This is the moving half of a hand-driven linear stage with ±6.5 mm of travel. Datum: the stage's middle, on the underside of its base; x along travel, z up. The base ends at z 6, but at z 12 between the rails.

- Two roller rails: tops at z 12, backs at y ±20, M3 screws at x ±7.5 and ±22.5, y ±17.5. The −y rail needs preload.
- Coarse spindle, Ø6, along x at y 0, z 20; its Ø9.5 stem follows.
- Lever, 4.8 thick, on a 4 × 5 shoulder screw (M3) at (−19.5, 1.9). It swings ±10°; its nose is 38 mm out.
- Fine micrometer: Ø9.5 stem, shoulder at (−12.6, 41.8, 20), pointing 30° from +x toward −y.
- Spring pins, Ø2.5, at (17, 0) and (22.3, −9.5).
- Next stage: M4 at x, y ±25, on z 27.
- The base's own M4 screws, also at ±25, are reached with the carriage at −7.
- Brake screw: M3 at x −25, z 10, −y side.
- Load 30 N and 3 N m; 180 a year.

Everything hangs on a few true faces and bores, so the carriage is milled from 6061-T6 and black anodised, with the fitted bores masked.

A channel from y −20.3 to 20 takes the rails. The extra 0.3 mm lies behind the −y rail, where two M3 set screws at x ±11 press it toward the rollers. The lever lies above the rails in a pocket with its floor at z 17.5. That leaves 5 mm of metal over the channel for the pivot's thread. Only the nose, beyond the rail's wall, has a room open below.

The fine micrometer sits in a lug that grows out of the +y side at its 30° angle, with an M3 screw to hold the stem.

Two Ø7.4 holes at x −18 and two notches at x 32 pass the 7 mm screw heads. At −7 they stand over the base's screws, so the finished stage goes on and off without being taken apart.

The part in build123d (millimetres):

```python
"""Stage carriage R. The lever lies above the rails, in a pocket that the next stage covers; only its nose, beyond the rail's wall, has a room open below."""

from collections import namedtuple
from math import asin, cos, degrees, radians, sin, tan
from build123d import *

X, Y, Z = Vector(1, 0, 0), Vector(0, 1, 0), Vector(0, 0, 1)
CUT = Mode.SUBTRACT
Metric = namedtuple("Metric", "pitch clear counterbore head socket")
METRIC = {2: Metric(0.4, 2.4, 4.4, 3.8, 1.5), 3: Metric(0.5, 3.4, 6, 5.5, 2.5), 4: Metric(0.7, 4.5, 8, 7, 3),
          5: Metric(0.8, 5.5, 10, 8.5, 4), 6: Metric(1, 6.6, 11, 10, 5), 8: Metric(1.25, 9, 15, 13, 6)}
POINT = 1 / tan(radians(59))  # height of a drill's point over its radius
PIN_D = 2.5
SEAT = 4  # metal under a sunk screw's head
LEAD_IN = 0.3
TAP, REAM = "tap", "ream"
STEM_D, STEM_L, SPINDLE_D, SPINDLE_OUT = 9.5, 9.5, 6, 19
LUG_T = 8
LUG_HALF = 8
RAIL_W = 5.5
RAIL_H = 6
RAIL_GAP = 1
RAIL_HOLE = 2.5
RAIL_SCREW_SEAT = 2
RAIL_HOLE_PITCH = 15
RAIL_HOLES_X = [(k - 1.5) * RAIL_HOLE_PITCH for k in range(4)]
RAIL_BACK = RAIL_GAP / 2 + RAIL_W  # from the rollers to a rail's back
PRELOAD_GAP, RELIEF = 0.3, 0.5  # behind the rail that is set; between a rail or skirt and what passes it
STAGE = 60
STAGE_H = 27
STAGE_HOLES = 25
STAGE_TRAVEL, STAGE_STOP, ACCESS_D = 6.5, 7, 7.4  # backed off to its stop, the carriage lays all four screws open
RAIL_Y, RAIL_Z, PRELOAD_X = 14, 6, 11
RAIL_IN, RAIL_OUT, RAIL_TOP = RAIL_Y - RAIL_BACK, RAIL_Y + RAIL_BACK, RAIL_Z + RAIL_H
INNER_RAIL_SCREWS, OUTER_RAIL_SCREWS = ([(x, side * y) for x in RAIL_HOLES_X for side in (-1, 1)] for y in (RAIL_IN + RAIL_HOLE, RAIL_OUT - RAIL_HOLE))
SPINDLE_Z, COARSE_SHOULDER = 20, -43.5
LEVER_ARM, LEVER_OFFSET, LEVER_CRANK, LEVER_HUB_R, LEVER_NOSE_R = 38, 1.9, 7.5, 5, 2.5  # 20 to 1
LEVER_W = 4
LEVER_SET_BACK = 3
PIVOT_L = 5
LEVER_TAIL = 11.4
LEVER_FLOOR, LEVER_ROOF, LEVER_WINDOW = SPINDLE_Z - PIVOT_L / 2, SPINDLE_Z + SPINDLE_D / 2 + RELIEF, (24, 29.2)
ROOM_FILLET = 3.1
FINE_ANGLE = 30
FINE_PUSH = Vector(cos(radians(FINE_ANGLE)), -sin(radians(FINE_ANGLE)))
FINE_OUT = Z.cross(FINE_PUSH)
PIVOT = Vector(COARSE_SHOULDER + SPINDLE_OUT + LEVER_HUB_R, LEVER_OFFSET)
NOSE = FINE_OUT * LEVER_ARM + FINE_PUSH * LEVER_CRANK
ELBOW = NOSE + FINE_PUSH * LEVER_SET_BACK
FINE_SHOULDER = PIVOT + NOSE - FINE_PUSH * (LEVER_NOSE_R + SPINDLE_OUT) + Z * SPINDLE_Z
LEVER_SWING = degrees(asin(STAGE_TRAVEL / LEVER_ARM))
STAGE_SPRING_X = (-24, 17)
TROUGH_W = 7
STAGE_SPRING_L = STAGE_SPRING_X[1] - STAGE_SPRING_X[0] - PIN_D
TAIL_HOOK = PIVOT + Vector(LEVER_W / 2, -LEVER_TAIL, SPINDLE_Z)
TAIL_PIN = TAIL_HOOK + X * (STAGE_SPRING_L + PIN_D / 2)
LOCK_GAP = 0.1
LOCK_X = -25
LOCK_Z = 10


class Frame:
    """Axes in which a group of pieces is laid out."""

    def __init__(self, origin=(0, 0, 0), x=X, y=Y, z=Z):
        self.origin, self.x, self.y, self.z = Vector(origin), x, y, z
        self.hand = round(x.cross(y).dot(z))

    def way(self, v):
        v = Vector(v)
        return self.x * v.X + self.y * v.Y + self.z * v.Z

    def at(self, p):
        return self.origin + self.way(p)

    def sub(self, origin=(0, 0, 0), x=X, y=Y, z=Z):
        return Frame(self.at(origin), self.way(x), self.way(y), self.way(z))

    def place(self, p=(0, 0, 0), z=Z, x=None):
        x = x or (X if abs(z.dot(X)) < 1e-6 else Y if abs(z.dot(Y)) < 1e-6 else Z)
        return Plane(self.at(p), self.way(x), self.way(z)).location


def polygon(*corners):
    """A sketch through corners (u, v), or (u, v, radius) where one is rounded."""
    with BuildSketch() as sketch:
        Polygon(*[c[:2] for c in corners], align=None)
        for u, v, radius in (c for c in corners if len(c) == 3):
            fillet(sketch.vertices().sort_by_distance((u, v, 0))[0], radius)
    return sketch.sketch


def rectangle(u0, u1, v0, v1, radius=0):
    return polygon(*[(u, v, radius) if radius else (u, v) for u, v in ((u0, v0), (u1, v0), (u1, v1), (u0, v1))])


def slot(a, b, width):
    with BuildSketch() as sketch:
        middle = ((a[0] + b[0]) / 2, (a[1] + b[1]) / 2)
        SlotCenterPoint(middle, b, width)
    return sketch.sketch


def disc(radius, inner=0, at=(0, 0)):
    with BuildSketch() as sketch, Locations(at):
        Circle(radius)
        if inner:
            Circle(inner, mode=CUT)
    return sketch.sketch


def prism(sketch, axis, start, end, mode=Mode.ADD, frame=Frame()):
    """Extrudes a sketch along x (drawn in y, z), y (drawn in x, z) or z (drawn in x, y)."""
    plane, way = {"x": (Plane.YZ, X), "y": (Plane.XZ, Y), "z": (Plane.XY, Z)}[axis]
    extrude(frame.place() * Pos(way * start) * (plane * sketch), end - start, dir=frame.way(way), mode=mode)


def block(x0, x1, y0, y1, z0, z1, mode=Mode.ADD, frame=Frame()):
    prism(rectangle(x0, x1, y0, y1), "z", z0, z1, mode, frame)


def drilled(points, way, *steps, blind=False):
    """Holes from points along way, in steps of (diameter, depth) or (diameter, depth, TAP or REAM).
    A blind one ends in the drill's point; a reamed mouth from 5 mm up has a lead-in."""
    upward = {"align": (Align.CENTER, Align.CENTER, Align.MIN), "mode": CUT}
    with Locations(*[Plane(Vector(p), z_dir=way).location for p in points]):
        for d, depth, *_ in steps:
            Cylinder(d / 2, depth, **upward)
        if blind:
            with Locations((0, 0, depth)):
                Cone(d / 2, 0, d / 2 * POINT, **upward)
        mouth = steps[0][0] / 2
        if REAM in steps[0] and mouth >= 2.5:
            Cone(mouth + LEAD_IN, mouth - LEAD_IN, 2 * LEAD_IN, **upward)


def reamed(points, way, d, depth, blind=False):
    """H7."""
    drilled(points, way, (d, depth, REAM), blind=blind)


def threaded(points, way, size, depth):
    """Threads that run out into the open."""
    drilled(points, way, (size, depth, TAP))


def tapped(points, way, size, depth):
    """Blind threads, with the tap drill going three pitches deeper."""
    pitch = METRIC[size].pitch
    drilled(points, way, (size, depth, TAP), (size - pitch, depth + 3 * pitch), blind=True)


def counterbored(points, way, size, through, seat=SEAT):
    drilled(points, way, (METRIC[size].counterbore, through - seat), (METRIC[size].clear, through))


def four(u, v):
    return [(a * u, b * v) for a in (-1, 1) for b in (-1, 1)]


def lever_room(front, back):
    """The part between two values of y of the room in which the lever swings."""
    pivot = tuple(PIVOT)[:2]
    ends = [tuple(PIVOT + p.rotate(Axis.Z, turn * (LEVER_SWING + 0.5)))[:2] for p, turn in ((NOSE, 1), (ELBOW, -1))]
    with BuildSketch() as sketch:
        add([disc(LEVER_HUB_R + 1, at=(PIVOT.X, 0)), slot(pivot, (PIVOT.X, TAIL_HOOK.Y), 10)])
        add([*[slot(pivot, end, 8) for end in ends], slot(*ends, 10), polygon(pivot, *ends)])
        add(rectangle(-STAGE, STAGE, front, back), mode=Mode.INTERSECT)
        offset(amount=-ROOM_FILLET)
        offset(amount=ROOM_FILLET)
    return sketch.sketch


half, side, skirt = STAGE / 2, STAGE / 2 - LOCK_GAP, RAIL_Z + RELIEF
peak = FINE_SHOULDER + FINE_OUT * LUG_HALF
toe, heel = peak - FINE_OUT * ((peak.Y - side) / FINE_OUT.Y), peak - FINE_PUSH * ((peak.Y - side) / FINE_PUSH.Y)
with BuildPart() as part:
    prism(polygon((-half, -side), (half, -side), (half, side), (heel.X, side, 8), (peak.X, peak.Y, 1), (toe.X, side, 4), (-half, side)),
          "z", skirt, STAGE_H)
    block(-half, half, -RAIL_OUT - PRELOAD_GAP, RAIL_OUT, skirt, RAIL_TOP, CUT)
    block(-half, half, -RAIL_Y, RAIL_Y, RAIL_TOP, RAIL_TOP + RELIEF, CUT)
    prism(lever_room(-STAGE, LEVER_WINDOW[1]), "z", LEVER_FLOOR, STAGE_H, CUT)
    prism(lever_room(LEVER_WINDOW[0], STAGE), "z", skirt, LEVER_ROOF, CUT)
    prism(slot((PIVOT.X, TAIL_PIN.Y), (TAIL_PIN.X, TAIL_PIN.Y), TROUGH_W), "z", LEVER_FLOOR - RELIEF, STAGE_H, CUT)
    drilled([(-half, 0, SPINDLE_Z)], X, (STEM_D + 1, 6.5), blind=True)  # way for the coarse spindle and its stem
    threaded([PIVOT + Z * LEVER_FLOOR], -Z, 3, LEVER_FLOOR - RAIL_TOP)
    reamed([(STAGE_SPRING_X[1], 0, RAIL_TOP), (TAIL_PIN.X, TAIL_PIN.Y, RAIL_TOP)], Z, PIN_D, STAGE_H - RAIL_TOP)
    tapped([(x, y, STAGE_H) for x, y in four(STAGE_HOLES, STAGE_HOLES)], -Z, 4, 7.5)
    for y in (-STAGE_HOLES, STAGE_HOLES):  # a hole and a notch for the base's screws
        drilled([(STAGE_STOP - STAGE_HOLES, y, STAGE_H)], -Z, (ACCESS_D, STAGE_H - skirt))
        prism(disc(ACCESS_D / 2, at=(STAGE_STOP + STAGE_HOLES, y)), "z", skirt, STAGE_H, CUT)
    counterbored([(x, y, STAGE_H) for x, y in OUTER_RAIL_SCREWS], -Z, 3, STAGE_H - RAIL_TOP, RAIL_SCREW_SEAT)
    threaded([(x, -side, RAIL_Z + RAIL_H / 2) for x in (-PRELOAD_X, PRELOAD_X)] + [(LOCK_X, -side, LOCK_Z)], Y, 3, side - RAIL_OUT)
    reamed([FINE_SHOULDER], FINE_PUSH, STEM_D, STEM_L + 4.5, blind=True)  # opens into the lever's room
    threaded([peak + FINE_PUSH * (LUG_T / 2)], -FINE_OUT, 3, LUG_HALF)

result = part.part
```
